This is the axle of a two-wheeled push spreader that drives its spinner from the left wheel. Positions are from mid-machine, left positive.

It turns in plain bushes of 16.1 mm bore: the frame's are centred at ±182 mm, and the wheel hubs' bushes lie between ±196 and ±294. A gear hub of 16 mm bore has a 4 mm cross pin at +23. The left hub has an M5 cross bolt at +210; the right wheel runs free. Washers of 17 mm bore must be kept from moving outward: outer faces at ±297 and, beside the gear's support, at -12. Stay within ±310.

Each wheel carries 255 N, centred at ±265. The drive passes 9 Nm from +210 to +23. It meets wet salt and dust. Keep it light, as the machine is lifted by hand. 20,000 a year.

A 5/8 inch tube measures 15.9 mm and leaves 0.2 mm of play in the bushes, so stock size needs no turning.

Each wheel bends it by 255 N × 83 mm = 21.2 Nm, constant between the frame's bushes. The weakest section is the gear pin's 4 mm hole. With a 2.5 mm wall, about 194 mm³ is left there, and the stress is 109 MPa before any rise at the hole's edge. I choose S355, since the load reverses every turn. The hole's edge raises the stress about 2.4 times, to some 260 MPa. That is below the yield of 355 MPa, but above the 235 MPa or so that this steel bears for endless turns. So the axle's life under a full hopper is limited, and salt shortens it: a turning test at 255 N a wheel must show how long it lasts before it is made. Solid bar would weigh 0.95 kg against 0.5 kg.

The tube is 614 mm long. Split pins hold the washers, in 3.2 mm holes at ±299.2 and -13.7. The drive bolt's hole is 5.2 mm. All five holes point the same way, so one jig drills them in one clamping.

The ends are chamfered by 0.5 mm to enter the bushes. Zinc plating of 8 µm only delays rust: wet salt uses it up, the bushes rub it off, and hardly any reaches into the bore. The axle must be rinsed, inside too, and dried after spreading salt.

CAD program (CadQuery, mm):

```python
"""Axle."""

import cadquery as cq

IN = 25.4
CHAMFER = 0.5
WHEEL_X = 265
HUB_OUT = 27
AXLE_D = 5 / 8 * IN
AXLE_WALL = 2.5
AXLE_L = 614
BUSH_FLANGE = 2
AXLE_WASHER_T = 3
PINION_ROOT = 9.5
GEAR_X = PINION_ROOT + 0.5  # inner face of the gear that the gear hub carries
SUPPORT_BACK = 9
GEAR_PIN_D = 4
SPLIT_PIN_D = 3.2
DRIVE_HOLE = 5.2
GEAR_PIN = GEAR_X + 13
SUPPORT_PIN = -SUPPORT_BACK - AXLE_WASHER_T - 1.7
END_PIN, DRIVE_BOLT = WHEEL_X + HUB_OUT + BUSH_FLANGE + AXLE_WASHER_T + 2.2, 210
AXLE_HOLES = [(-END_PIN, SPLIT_PIN_D), (SUPPORT_PIN, SPLIT_PIN_D), (GEAR_PIN, GEAR_PIN_D), (DRIVE_BOLT, DRIVE_HOLE), (END_PIN, SPLIT_PIN_D)]

axle = (
    cq.Workplane("XY")
    .circle(AXLE_D / 2)
    .extrude(AXLE_L / 2, both=True)
    .edges("%CIRCLE")
    .chamfer(CHAMFER)
    .faces(">Z")
    .workplane(origin=(0, 0, 0))
    .hole(AXLE_D - 2 * AXLE_WALL)
)
for z, d in AXLE_HOLES:
    axle = axle.cut(cq.Workplane("YZ", origin=(0, 0, z)).circle(d / 2).extrude(AXLE_D, both=True))

result = axle
```
